This is the pin on which a horn's thumb lever turns. The lever has a hub 22 mm long with a 6.0 mm bore. On one side of it stands a bracket, 8 mm thick, with a reamed 5.0 mm hole; the other side is free, and the hub must not come off there. An M3 screw, 7 mm long with an 8 mm head, comes through the bracket from behind to hold the pin.

The lever swings 14 degrees, thousands of times a year, with a drop of oil. Its return spring presses sideways on the hub with up to 120 N, about 21 mm from the bracket's face. The pin has to come out for cleaning. 300 a year.

Held at one end only, the pin is a small cantilever, and its joint with the bracket matters most. I turn it in one piece from C360 brass, which runs well in the hub with a drop of oil and needs no plating.

The journal is 5.96 mm, 0.04 mm under the hub's bore, and 22.4 mm long, so the hub keeps 0.4 mm of end play. An 8 mm head, 1.5 mm thick, retains it.

A 4.98 mm spigot enters the bracket. It is 6 mm long, 2 mm less than the bracket's thickness, so the screw pulls the shoulder tight before the spigot can bottom on its head. The M3 hole is 8 mm deep.

The spring's 120 N x 21 mm would put about 240 MPa into the drilled spigot if the clamped shoulder carried nothing. That is the weak section, so the screw must be kept tight.

CAD program (CadQuery, mm):

```python
"""Trigger pivot. Its spigot stands in the bracket, and the screw draws its shoulder tight."""

import cadquery as cq

PLAY = 0.04
ROD = 3
END_PLAY = 0.2
TRIGGER_HUB_L = 22
PIVOT_D = 6
SPIGOT_D = 5
SPIGOT_L = 6

r, spigot, low, top = (PIVOT_D - PLAY) / 2, (SPIGOT_D - PLAY / 2) / 2, -SPIGOT_L, TRIGGER_HUB_L + 2 * END_PLAY

result = (
    cq.Workplane("XY", origin=(0, 0, low))
    .circle(spigot).extrude(SPIGOT_L)
    .faces(">Z").workplane().circle(r).extrude(top)
    .faces(">Z").workplane().circle(4).extrude(1.5)
    .faces("<Z").workplane().hole(ROD, 8)
)
```
